This is the top of a mobile machine's hydraulic oil tank. It also carries equipment. Datum: the middle in plan of the whole tank, 544 x 770, whose other end holds the fuel.

- The tank's outer faces lie at x = ±272 and y = -385. The inner dividing wall's outer face is at y = 140. All are 3 mm sheet, welded to the top.
- Weld-on sockets M42 x 2, 52 across, stand at (-215, -200) and (-200, 40). A 38 mm dip tube hangs through the second.
- A cleaning cover, 190 across with six M8 on 165, sits at (-40, -170).
- An air tank's feet take M8 at (-188, -345) and (112, -345).
- One side of a 48 kg radiator takes M10 at (162, -408) and (252, -408).

The machine shakes, and oil must stay in. 40 a year.

The radiator's feet decide the shape. They lie 23 mm outside the tank wall, so I let the lid overhang to y = -424. Their M10 threads then open into free air and can't leak. At the two x ends the lid stands 5 mm proud, which gives the fillet weld a ledge.

I choose 10 mm S235, laser-cut and tapped. That is a full diameter of thread for M10, and stiff enough to carry the radiator without a frame.

The socket holes are 40 mm: they pass the dip tube and leave a seat under each socket. The cleaning opening is 130 mm, enough for a hand and well inside the cover's bolts. The M8 threads do open into the tank, so their screws need sealing thread locker.

CAD program (CadQuery, mm):

```python
"""Oil lid."""

import cadquery as cq

RADIATOR_X = 1545
RADIATOR_FEET = (90, 816)
TANK_X = 1338
TANK_SIZE = (544, 770)
TANK_LID = 10
TANK_SPLIT = 140
OIL_PORTS = [(-215, -200), (-200, 40)]
CLEAN_OUTS = [(-40, -170), (-40, 275)]
CLEAN_OUT_D = 130
CLEAN_OUT_PCD = 165
PORT_THREAD = (42, 2)
HEADER_AT = (-38, -345)
HEADER_BOLTS = 300


def span(size, middle=0):
    return middle - size / 2, middle + size / 2


def pair(dx, x=0, y=0):
    return [(u, y) for u in span(dx, x)]


side = -1
inner = TANK_SPLIT
outer = side * (RADIATOR_FEET[1] / 2 + 16)
ports = OIL_PORTS
clean_out = CLEAN_OUTS[0]
feet = pair(HEADER_BOLTS, *HEADER_AT)

lid = (
    cq.Workplane("XY", origin=(0, outer, 0))
    .box(TANK_SIZE[0] + 10, inner - outer, TANK_LID, centered=(True, False, False))
    .faces(">Z")
    .workplane(origin=(0, 0, 0))
    .pushPoints(ports)
    .hole(PORT_THREAD[0] - 2)
    .pushPoints(feet)
    .hole(8)
    .pushPoints(pair(RADIATOR_FEET[0], RADIATOR_X - TANK_X, side * RADIATOR_FEET[1] / 2))
    .hole(10)
    .center(*clean_out)
    .hole(CLEAN_OUT_D)
    .polarArray(CLEAN_OUT_PCD / 2, 0, 360, 6)
    .hole(8)
)

result = lid
```
